Two lead-acid batteries stand upright in a mower's sheet-steel control box, and each end of each battery needs a locating piece on the box's 1.5 mm floor. A battery is 181 mm long, 77 mm wide and 167 mm high, and weighs 5.6 kg. A clamp holds it down from above, so this piece only stops it sliding, with up to 165 N when the machine jolts. A lifting strap, 25 mm wide, runs under the battery's middle and must come out with it. The batteries stand end to end, 18 mm apart, and a 6 mm rod rises in that gap. Some damp reaches the floor. With four in a machine, 1,600 are used a year.

The battery has to drop in easily and then stay put, so I fold a shallow tray from 1.5 mm DC01 with lips on three sides and the fourth open toward the battery's middle. It is laser-cut and spot welded to the floor before painting.

The lips stand 16 mm high and leave 0.5 mm to the battery on each side. If 165 N pushes at the very top of the end lip, it bends 14.5 mm of height over a 74 mm width. That is 2.4 N m on 28 mm³, or 86 MPa, which this soft steel carries.

The tray is 56 mm long. Two of them under one battery leave over 70 mm free between them, so the strap passes with room to spare. Between the two batteries 14 mm remains for the rod. The corners are left open, so each lip folds by itself and water can run out.

The part in CadQuery (millimetres):

```python
"""Battery cradle. Holds one end of a battery; the lifting strap passes between two of them."""

import cadquery as cq

SHEET_T = 1.5
SHEET_R = 1.5
BATTERY = (181, 77, 167)
CRADLE_L = 55
CRADLE_LIP = 16
CRADLE_PLAY = 1

t, reach = SHEET_T, SHEET_T + SHEET_R
x, y = ((size + CRADLE_PLAY + t) / 2 for size in BATTERY[:2])
side = x + t / 2 - reach - 0.5

# floor and end lip
end_fold = (
    cq.Workplane("XZ")
    .moveTo(x - CRADLE_L, 0)
    .hLineTo(x + t / 2 - reach)
    .tangentArcPoint((reach, reach))
    .vLineTo(CRADLE_LIP)
    .hLine(-t)
    .vLineTo(reach)
    .tangentArcPoint((-SHEET_R, -SHEET_R))
    .hLineTo(x - CRADLE_L)
    .close()
    .extrude(y + t / 2 - reach - 0.5, both=True)
)

# floor and side lips
side_folds = (
    cq.Workplane("YZ", origin=(x - CRADLE_L, 0, 0))
    .moveTo(0, 0)
    .hLineTo(y + t / 2 - reach)
    .tangentArcPoint((reach, reach))
    .vLineTo(CRADLE_LIP)
    .hLine(-t)
    .vLineTo(reach)
    .tangentArcPoint((-SHEET_R, -SHEET_R))
    .hLineTo(0)
    .mirrorY()
    .extrude(side - x + CRADLE_L)
)

result = end_fold.union(side_folds)
```
